Design the swivelling fork for the front caster of a 3.5 kg floor robot. Heights are from the floor, and the datum is the swivel axis.

1. It holds a roller 22 mm in diameter and 16 mm wide on a 3 mm steel pin, 22 mm long. The roller must trail the swivel axis by 7 mm.
2. It turns endlessly on a 4 mm steel stem that runs in the chassis, and bears upward against a flat roof at 34 mm.
3. It sits in a round well, 43 mm in diameter at its mouth, which is 22 mm above the floor.
4. If the robot drops off a threshold, its full 35 N may land here.
5. Hair and grit are everywhere, so keep them out of the well as far as possible.
6. 60,000 a year.

Nylon suits a part that rubs on the chassis roof and grips two steel pins by press fit, so the fork is moulded in PA6. Both holes are 0.04 mm under the size of their pins. Axle and stem stay fixed in the fork, the roller turns on one, and the other turns in the chassis.

Two cheeks, about 3 mm thick, stand at least 0.15 mm clear of the roller at its sides. They end 6.5 mm above the floor, with 3 mm of nylon under the axle. If 35 N lands on the roller, the 3 mm pin presses up into each cheek with 17.5 N over a length of 2.7 mm, or 2.2 MPa.

Above them lies a 40 mm disc with a short skirt. It nearly fills the well and leaves a 1.5 mm ring for hair to enter. An 8.6 mm boss rises from the disc to the roof, carries the thrust there and lengthens the grip on the stem. The axle's hole crosses the mould's pull, so pins on slides form it.

The part in FreeCAD (millimetres):

```python
"""Caster fork."""

import math

import FreeCAD as App
import Part
from FreeCAD import Vector

WALL, DRAFT, LEAST_DRAFT = 2.0, 1.0, 0.6
PRESS = 0.04
SIDES = (1, -1)
CASTER_TRAIL = 7
CASTER_D = 22
CASTER_W = 16
CASTER_WELL_D = 43
CASTER_ROOF = 34
STEM = (4, 21)


def disc(d, start, end, draft=DRAFT):
    """The disc extruded from start to end, narrowing by the draft."""
    height = abs(end - start)
    way = Vector(0, 0, 1 if end > start else -1)
    return Part.makeCone(d / 2, d / 2 - height * math.tan(math.radians(draft)), height, Vector(0, 0, start), way)


def prism(corners, along):
    """The polygon through the corners, extruded by the vector."""
    return Part.Face(Part.makePolygon(corners + corners[:1])).extrude(along)


plate, axle = CASTER_D + 1.5, (CASTER_TRAIL, CASTER_D / 2)

# A pad that is drafted both ways from the mould's parting.
parting = plate + WALL
fork = disc(CASTER_WELL_D - 3, parting, plate - 6).fuse(disc(CASTER_WELL_D - 3, parting, parting + 0.5))
fork = fork.cut(disc(CASTER_WELL_D - 7, plate - 6, plate + 0.5))

# The cheeks' outline seen from the side, with its lower corners rounded
low = axle[1] - 4.5
outline = prism(
    [Vector(-20, y, z) for y, z in ((-11, plate + 1), (12.5, plate + 1), (12, low), (2, low))],
    Vector(40, 0, 0),
)
lower_edges = [
    e for e in outline.Edges
    if any(e.CenterOfMass.distanceToPoint(Vector(0, y, low)) < 0.01 for y in (12, 2))
]
outline = outline.makeFillet(4, lower_edges)

top, bottom = plate + 0.5, 5
inset = (top - bottom) * math.tan(math.radians(LEAST_DRAFT))
inner, outer = CASTER_W / 2 + 0.15, CASTER_W / 2 + 3.4
for s in SIDES:
    cheek = prism(
        [
            Vector(s * inner, -12, top),
            Vector(s * outer, -12, top),
            Vector(s * (outer - inset), -12, bottom),
            Vector(s * (inner + inset), -12, bottom),
        ],
        Vector(0, 25, 0),
    )
    fork = fork.fuse(cheek.common(outline))

fork = fork.cut(Part.makeCylinder((3 - PRESS) / 2, 2 * CASTER_W, Vector(-CASTER_W, *axle), Vector(1, 0, 0)))
fork = fork.fuse(disc(8.6, plate + WALL, CASTER_ROOF, LEAST_DRAFT))
# The cutter stands proud of the stem's top
fork = fork.cut(Part.makeCylinder((STEM[0] - PRESS) / 2, CASTER_ROOF - plate + 1, Vector(0, 0, plate)))

result = fork.removeSplitter()
Part.show(result)
```
